A robot's forearm has a long side opening with a dry motor room at its rear and gear oil at its front, and one removable cover must shut both and keep them apart. Measured from the wrist's bend axis, x forward, the flat rim runs from x = -319 to 67, is 116 mm high and 10 mm wide, narrows to a height of 84 mm over its rear 50 mm and of 44 mm over its front 40 mm, and has eleven M4 threads, at z = 0 for x = -313.5 and in pairs at (-289, ±46), (-224, ±52.5), (-121, ±52.5), (-38, ±52.5) and (51, ±29); a gear case with one more M4 thread, at z = 0, crosses the opening at x = -91, flush with the rim, and behind x = -125 the drive stands 4 mm proud of it. A cut gasket, 0.8 mm thick when squeezed, lies between, the oil has to be filled and the dry room drained from outside, brass dust settles on everything, and the need is 1,200 a year.

The cover is a long shallow lid with two rooms. Sand casting in A356 gives the rim, the dividing bar and the rounded outside in one pour, and only the joint face, screw seats, ports and two shallow outer grooves are milled.

The bar is 14 mm wide and presses the gasket onto the gear case. A screw of its own draws it down, as the rim screws are too far away to load its middle.

The rooms are 5.7 mm deep. With the gasket that leaves 2.5 mm over the drive, and the roof above is about 6.5 mm thick. A bulge over the motor room adds 6 mm of metal for two M10 x 1 plugs that drain and purge it. A third plug at the front is the oil inlet.

The M4 x 14 screws sit in notches round the edge, so they stay short. With plain room walls only about 1 mm of metal would be left between each notch with its seat and the room beside it, and a sand casting can be out by as much, so oil could leak out or dust get in. So each of the eleven rim screws has a boss in the room, from the roof to the joint face, 12.5 mm across there and 12.8 mm at the roof, so that it draws from the sand. That leaves at least 2.3 mm round the notch and its seat and still clears the drive by 1.3 mm.

The part in CadQuery (millimetres):

```python
"""Side cover. The wrist's bend axis is at x = 835, z = 0; the forearm's rim lies at y = -112, and the cover's outside looks toward -y."""

import math
import cadquery as cq


def polar(radius, angle):
    return radius * math.cos(math.radians(angle)), radius * math.sin(math.radians(angle))


def bearing_to(a, b):
    return math.degrees(math.atan2(b[1] - a[1], b[0] - a[0]))


def box(u0, v0, u1, v1):
    return [(u0, v0), (u1, v0), (u1, v1), (u0, v1)]


def both_sides(half):
    """Corners that are symmetric about the first axis."""
    return [(u, -v) for u, v in half] + half[::-1]


def inset(corners, by):
    """The corners of an anticlockwise outline with every side moved inward."""
    moved = []
    for before, here, after in zip(corners[-1:] + corners[:-1], corners, corners[1:] + corners[:1]):
        a, b = polar(1, bearing_to(before, here) + 90), polar(1, bearing_to(here, after) + 90)
        k = by / (1 + a[0] * b[0] + a[1] * b[1])
        moved.append((here[0] + k * (a[0] + b[0]), here[1] + k * (a[1] + b[1])))
    return moved


SQUEEZE = 0.2
SIDE_RIM = -112
SIDE_TOP = -125
SIDE_BULGE = -131
GASKET_SHEET = 1
GASKET = (1 - SQUEEZE) * GASKET_SHEET
SIDE_OUTLINE = both_sides([(516, 42), (566, 58), (862, 58), (902, 22)])
BULKHEAD = 744
RIM, BULKHEAD_BAR = 10, 14
SIDE_CAVITY = inset(SIDE_OUTLINE, RIM)
SIDE_ROOMS = [both_sides([*SIDE_CAVITY[:5:-1], (BULKHEAD - BULKHEAD_BAR / 2, SIDE_CAVITY[5][1])]),  # for the motors, and for the oil
              both_sides([(BULKHEAD + BULKHEAD_BAR / 2, SIDE_CAVITY[5][1]), *SIDE_CAVITY[5:3:-1]])]
SIDE_GROOVES = [box(674, -1.8, 746, 1.8), box(756, -4, 794, 4)]
SIDE_NOSE = [(803, SIDE_TOP), (803, SIDE_TOP - 2), (905, SIDE_TOP - 2), (905, SIDE_TOP + 1.5)]  # the cover falls away from a crease toward its nose
CLEARANCE = 4.5
SPOT_FACE = 7.4


def outline(level, corners, radius):
    face = cq.Face.makeFromWires(cq.Wire.makePolygon([cq.Vector(x, level, z) for x, z in corners], close=True))
    return face.fillet2D(radius, face.Vertices())


def slab(corners, start, end, radius):
    return cq.Solid.extrudeLinear(outline(start, corners, radius), cq.Vector(0, end - start, 0))


def lofted(rows, blends=()):
    """A body through rows (level, corners, corner radius); blends are (level, radius) of the edges rounded there."""
    body = cq.Workplane(obj=cq.Solid.makeLoft([outline(*row).outerWire() for row in rows], True))
    for level, radius in blends:
        body = body.edges().filter(lambda e: abs(e.Center().y - level) < 0.01).fillet(radius)
    return body


def outside(level):
    """A workplane that looks toward -y, with x and z as its axes."""
    return cq.Workplane("XZ", origin=(0, level, 0))


SIDE_COVER_SCREWS = [(521.5, 0), *both_sides([(546, 46), (611, 52.5), (714, 52.5), (797, 52.5), (886, 29)])]
SCREW_HEAD = SIDE_RIM - GASKET - 4
BAR_SCREW = (BULKHEAD, 0)  # draws the bar of the side cover onto the gear case
PLUG_D, PLUG_SEAT = 10, 16  # DIN 908 lubricant plugs
DRAINS, OIL_INLET = [(636, -22), (644, 16)], (826, 8)  # drain and air purge of the dry motor room; the wrist's gear oil


def side_cover_casting():
    seam = SIDE_RIM - GASKET
    bulge = both_sides([(518, 41), (566, 56), (690, 56)])
    # left standing in the rooms round the rim screws, so that at least 2.3 of metal parts each notch from its room
    bosses = cq.Workplane().newObject([
        cq.Solid.makeCone(12.4 / 2, 12.8 / 2, seam + 2 - (SIDE_TOP + 6), cq.Vector(x, seam + 2, z), cq.Vector(0, -1, 0))
        for x, z in SIDE_COVER_SCREWS])
    notches = cq.Workplane().newObject([
        slab(box(x - 4 - 14 * (z == 0), z - 4 - 14 * (z < 0), x + 4, z + 4 + 14 * (z > 0)), SCREW_HEAD - 2, SIDE_BULGE - 1, 3.9)
        for x, z in SIDE_COVER_SCREWS])

    body = lofted([(seam, SIDE_OUTLINE, 18), (seam - 5, inset(SIDE_OUTLINE, 0.5), 18), (SIDE_TOP, inset(SIDE_OUTLINE, 10), 12)],
                  [(SIDE_TOP, 6), (seam - 5, 4)])
    body = body.union(lofted([(seam - 3, bulge, 14), (SIDE_BULGE, both_sides([(536, 28), (574, 40), (660, 40)]), 14)], [(SIDE_BULGE, 5)]))
    body = body.cut(cq.Workplane("XY").polyline(SIDE_NOSE).close().extrude(60, both=True))
    for room in SIDE_ROOMS:
        body = body.cut(lofted([(seam + 1, room, 8), (SIDE_TOP + 6.5, inset(room, 0.5), 8)]).cut(bosses))
    return body.cut(notches)


casting = side_cover_casting()
grooves = cq.Workplane().newObject([slab(corners, SIDE_TOP - 0.5, SIDE_TOP + 1.5, 1.7) for corners in SIDE_GROOVES])

result = (
    casting
    .copyWorkplane(outside(SIDE_BULGE + 2))
    .pushPoints(SIDE_COVER_SCREWS)
    .cboreHole(CLEARANCE, SPOT_FACE, SCREW_HEAD - (SIDE_BULGE + 2), clean=False)
    .copyWorkplane(outside(SIDE_TOP))
    .pushPoints([BAR_SCREW])
    .cboreHole(CLEARANCE, SPOT_FACE, SCREW_HEAD - SIDE_TOP, clean=False)
    .cut(grooves, clean=False)
    # lubricant ways with the seats and threads of their plugs
    .copyWorkplane(outside(SIDE_BULGE - 1))
    .pushPoints(DRAINS)
    .cboreHole(PLUG_D, PLUG_SEAT, 5, clean=False)
    .copyWorkplane(outside(SIDE_TOP - 1))
    .pushPoints([OIL_INLET])
    .cboreHole(PLUG_D, PLUG_SEAT, 3, clean=False)
)
```
